A toy robot needs a smooth bar across its waist, as wide as the 39.8 mm body behind it, where the front offers only three studs in a row, 4.8 mm across, 1.8 mm high and 8 mm apart, centred on the body. From the line of studs there is 4.1 mm of room upward and 5.6 mm downward, and moving parts come to 9.9 mm in front of the face that carries the studs. It is pressed on and prised off by hand, should hold on any row of such studs in other models, lives indoors, and 60,000 a year are needed.

The bar grips three studs and overhangs them by 9.5 mm at each end, so it must be light and stiff. I mould it in ABS as a hollow tile, 39.8 x 7.8 mm and 3.2 mm high, the standard plate height.

The room underneath is 2.0 mm deep, so a 1.8 mm stud does not touch the 1.2 mm top. Its walls are 1.5 mm thick and stand 4.78 mm apart at the mouth. Four posts, 3.2 mm across, stand between the five stud places. Each stud is thus held on four sides, 0.02 mm tight at the mouth and a little more toward its top, because the walls have 0.6° of draft.

The posts also tie the grip to the grid, so the tile works on any row of studs. The top is plain, as a smooth bar should be. Two plates parted at the underside make it.

The part in build123d (millimetres):

```python
"""Tile 1x5. Its underside, at z = 0, lies on the face that carries the studs; Z points to the robot's front and Y up."""

import math
from functools import cache
from build123d import *

U = 8
GAP = 0.2  # between neighbouring blocks
DRAFT = 0.6
SLOPE = math.tan(math.radians(DRAFT))
WALL = 1.2
STUD = 4.8
STUD_TIGHT = 0.04
PLATE = 3.2
ROOM_H = PLATE - WALL
ABOVE = (Align.CENTER, Align.CENTER, Align.MIN)
CUT = Mode.SUBTRACT


@cache
def drafted(d, length, align=ABOVE):
    """A post, or the core of a hole, d across at z = 0 and narrowing away from it."""
    with BuildPart() as post:
        ends = (d / 2, d / 2 - SLOPE * length)
        Cone(*(ends if align == ABOVE else ends[::-1]), length, align=align)
    return post.part


@cache
def stud_room(nx, ny, depth=ROOM_H):
    """The hollow under a block: its walls and the posts or tubes between them grip the studs."""
    with BuildPart() as room:
        with BuildSketch():
            Rectangle((nx - 1) * U + STUD - STUD_TIGHT / 2, (ny - 1) * U + STUD - STUD_TIGHT / 2)
        extrude(amount=depth, taper=DRAFT)
        post = (U if ny == 1 else U * math.sqrt(2)) - STUD + STUD_TIGHT / 2
        with GridLocations(U, U, nx - 1, max(ny - 1, 1)):
            Cone(post / 2, post / 2 + SLOPE * depth, depth, align=ABOVE, mode=CUT)
            if ny > 1:
                add(drafted(post - 2, depth))
    return room.part


def tile(nx, ny):
    with BuildPart() as piece:
        with BuildSketch():
            Rectangle(nx * U - GAP, ny * U - GAP)
        extrude(amount=PLATE, taper=DRAFT)
        add(stud_room(nx, ny), mode=CUT)
    return piece.part


@cache
def make_tile_1x5():
    return tile(5, 1)


result = make_tile_1x5()
```
